The hoop of a 10 in drum pad pulls the head tight and takes rim strokes of 50 N. Measured from the underside of its shoulder, it presses on a head ring 264.4 mm outside and 5 mm high, and moves down up to 8 mm over six lugs, 13 mm across, whose tops start 13 mm below. Six rods with 4.5 mm shanks and 10 mm washers, evenly spaced on a 275 mm circle, each pull it with 200 N; a rubber cover must snap on to its upper edge, about 14 mm up, sweaty hands touch it, and 40,000 are made a year.

The rods pull outside the ring on which the hoop presses, so each tries to twist it. A stepped section resists this: an upper wall, a flat shoulder and a skirt, 23 mm high in all, from 1.2 mm DC01 steel. A strip is rolled to a band, butt welded and pressed to shape, which wastes far less than a blank cut from sheet. Chrome plating stands up to hands.

The skirt is 266.6 mm inside, 1.1 mm clear of the head ring all round, and reaches 9 mm below the shoulder. It opens into an ear over each lug. The ears' sides slope at 55°, which stiffens them and clears the lugs on the way down.

Holes of 5.6 mm leave room round the shanks, since the hoop tilts while one rod is turned. They are pierced after forming, so that they stay in place. The top edge turns inward to 253 mm and gives the rubber a lip to catch.

The model, in FreeCAD:

```python
"""Hoop, drawn upright about z; the underside of its shoulder, from which the brief measures, is at z = 63.5."""

import FreeCAD as App
import Part
from FreeCAD import Vector
from math import hypot, radians, sqrt, tan

LUGS, FIRST_LUG, ROD_CIRCLE_R = 6, 30, 137.5
HOOP_T, HOOP_BEND_R = 1.2, 1.2
HOOP_R, SKIRT_R = 128.2, 133.3  # inside the upper wall and the skirt
HOOP_BOTTOM, HOOP_SEAT_Z, HOOP_TOP = 54.5, 63.5, 77.5
HOOP_LIP_R = 126.5  # the top edge turns inward under the rim cover
EAR_R, EAR_W, EAR_TIP_W, EAR_ROOT_W, EAR_SLOPE, EAR_BLEND, EAR_HOLE_D = 143.5, 14, 16, 30, 55, 3.5, 5.6
RIM_TOP = 80

ORIGIN, Z_AXIS = Vector(0, 0, 0), Vector(0, 0, 1)


def at_lugs(ear):
    """Copies of an ear, drawn along x, turned about z to every lug."""
    return [ear.rotated(ORIGIN, Z_AXIS, FIRST_LUG + i * 360 / LUGS) for i in range(LUGS)]


def hoop_form(t, bottom, reach):
    """The solid that fills the hoop out to t from its inner face, down to bottom, with ears out to reach."""
    top, run = HOOP_SEAT_Z + t, 1 / tan(radians(EAR_SLOPE))
    half = EAR_W / 2 + t * tan(radians(EAR_SLOPE / 2))
    foot = half + (top - bottom) * run
    section = [(-foot, bottom), (foot, bottom), (half, top), (-half, top), (-foot, bottom)]
    ear = Part.Face(
        Part.makePolygon([Vector(HOOP_R, y, z) for y, z in section])
    ).extrude(Vector(reach - HOOP_R, 0, 0))
    # the seam of the disc lies inside the first ear
    disc = Part.makeCylinder(SKIRT_R + t, top - bottom, Vector(0, 0, bottom))
    disc = disc.rotated(ORIGIN, Z_AXIS, FIRST_LUG)
    form = disc.fuse(at_lugs(ear)).removeSplitter()

    form = form.makeFillet(EAR_BLEND - t, [
        e for e in form.Edges
        if not isinstance(e.Curve, Part.Line) and e.BoundBox.ZLength > 1
    ])
    form = form.makeFillet(HOOP_BEND_R + t, [
        e for e in form.Edges
        if abs(e.CenterOfMass.z - top) < 0.001
        and hypot(e.CenterOfMass.x, e.CenterOfMass.y) < reach - 1
    ])

    crown, wall, root = HOOP_TOP - HOOP_T + t, HOOP_R + t, HOOP_BEND_R + HOOP_T - t
    shoulder = 2 * HOOP_T + t
    bulge = 1 - sqrt(0.5)
    root_start = Vector(wall + root, 0, top)
    root_mid = Vector(wall + root * bulge, 0, top + root * bulge)
    root_end = Vector(wall, 0, top + root)
    crown_start = Vector(wall, 0, crown - shoulder)
    crown_mid = Vector(wall - shoulder * bulge, 0, crown - shoulder * bulge)
    crown_end = Vector(wall - shoulder, 0, crown)
    profile = Part.Wire([
        Part.makePolygon([
            Vector(0, 0, top - 1),
            Vector(wall + root + 0.2, 0, top - 1),
            Vector(wall + root + 0.2, 0, top),
            root_start,
        ]),
        Part.Arc(root_start, root_mid, root_end).toShape(),
        Part.makeLine(root_end, crown_start),
        Part.Arc(crown_start, crown_mid, crown_end).toShape(),
        Part.makePolygon([crown_end, Vector(0, 0, crown), Vector(0, 0, top - 1)]),
    ])
    upper = Part.Face(profile).revolve(ORIGIN, Z_AXIS, 360)
    return form.fuse(upper).removeSplitter()


# trim
ear_trim = Part.Face(Part.makePolygon([
    Vector(HOOP_R + 4, -EAR_ROOT_W / 2, 0),
    Vector(EAR_R, -EAR_TIP_W / 2, 0),
    Vector(EAR_R, EAR_TIP_W / 2, 0),
    Vector(HOOP_R + 4, EAR_ROOT_W / 2, 0),
    Vector(HOOP_R + 4, -EAR_ROOT_W / 2, 0),
])).extrude(Vector(0, 0, RIM_TOP))
ear_trim = ear_trim.makeFillet(2, [
    e for e in ear_trim.Edges
    if e.BoundBox.ZLength > 1 and e.CenterOfMass.x > EAR_R - 0.001
])
rod_holes = at_lugs(Part.makeCylinder(EAR_HOLE_D / 2, RIM_TOP, Vector(ROD_CIRCLE_R, 0, 0)))
trim = (
    Part.makeCylinder(SKIRT_R + HOOP_T + 0.2, RIM_TOP)
    .cut(Part.makeCylinder(HOOP_LIP_R, RIM_TOP))
    .fuse(at_lugs(ear_trim))
)

hoop = (
    hoop_form(HOOP_T, HOOP_BOTTOM, EAR_R + 2)
    .cut(hoop_form(0, HOOP_BOTTOM - 1, EAR_R + 4))
    .common(trim)
    .cut(rod_holes)
    .removeSplitter()
)

result = hoop
Part.show(result)
```
